A belt tray has a hidden box under its thin cover, and this part is the tall rear wall of that box. Heights are from the wall's lower edge, depths from its outer face.

- Side walls: their rebates take this wall's ends and are 294 mm apart at the bottom. Their width is cut to suit.
- Base: a 3 mm board, underside at height 0, with its rear edge 2.7 mm in from the outer face. It is glued to this wall along its full length.
- Cover: 0.5 mm thick, folded over the top. The covered rim must be at 99 mm.
- Load: a partition strip stands against the lined inner face up to 55 mm. It can be pushed backwards with 50 N and spreads that along the wall.
- Dry rooms; 2,000 a year.

The base's edge sits 2.7 mm in from the outer face, so I leave a lip of 2.5 mm and 0.2 mm of play. A 3 mm board would then have a rebate only 0.5 mm deep. In 4 mm MDF it is 1.5 mm, enough to hold the base and still under half the thickness.

The wall is 294 mm long, to close on the bottoms of the side rebates, and 98.5 mm high, which leaves 0.5 mm for the cover.

The weakest section is the lip. The push acts up to 52 mm above the rebate's shoulder: 50 × 52/(294 × 2.5²/6) = 8.5 MPa, against about 23 for thin MDF.

The rebate is 3 mm high and runs out at both ends, so the router leaves no round corner. Outline and rebate are cut in one set-up with the inner face up. The edges are then eased with abrasive paper so that they don't cut the cover.

The part in FreeCAD (millimetres):

```python
"""Back wall."""

import FreeCAD as App
import Part
from FreeCAD import Vector

LENGTH = 300
BACK_HEIGHT = 100
WALL = 4  # MDF inside the walls
BOARD = 3  # MDF inside base, rails, dividers and ramp
SKIN = 0.5  # leather and suede
REBATE = 1.5  # depth of the rebates for base, back and front
BOX_Z = 2 * SKIN
BOX_LENGTH = LENGTH - 2 * SKIN
BOX_BACK = BACK_HEIGHT - SKIN - BOX_Z
LIP = WALL - REBATE
WALL_LENGTH = BOX_LENGTH - 2 * LIP  # back and front close on the sides' rebates

height = BOX_BACK

rebate = Part.makeBox(WALL_LENGTH, BOARD, REBATE, Vector(-WALL_LENGTH / 2, 0, LIP))
wall = Part.makeBox(WALL_LENGTH, height, WALL, Vector(-WALL_LENGTH / 2, 0, 0)).cut(rebate)

result = wall
Part.show(result)
```
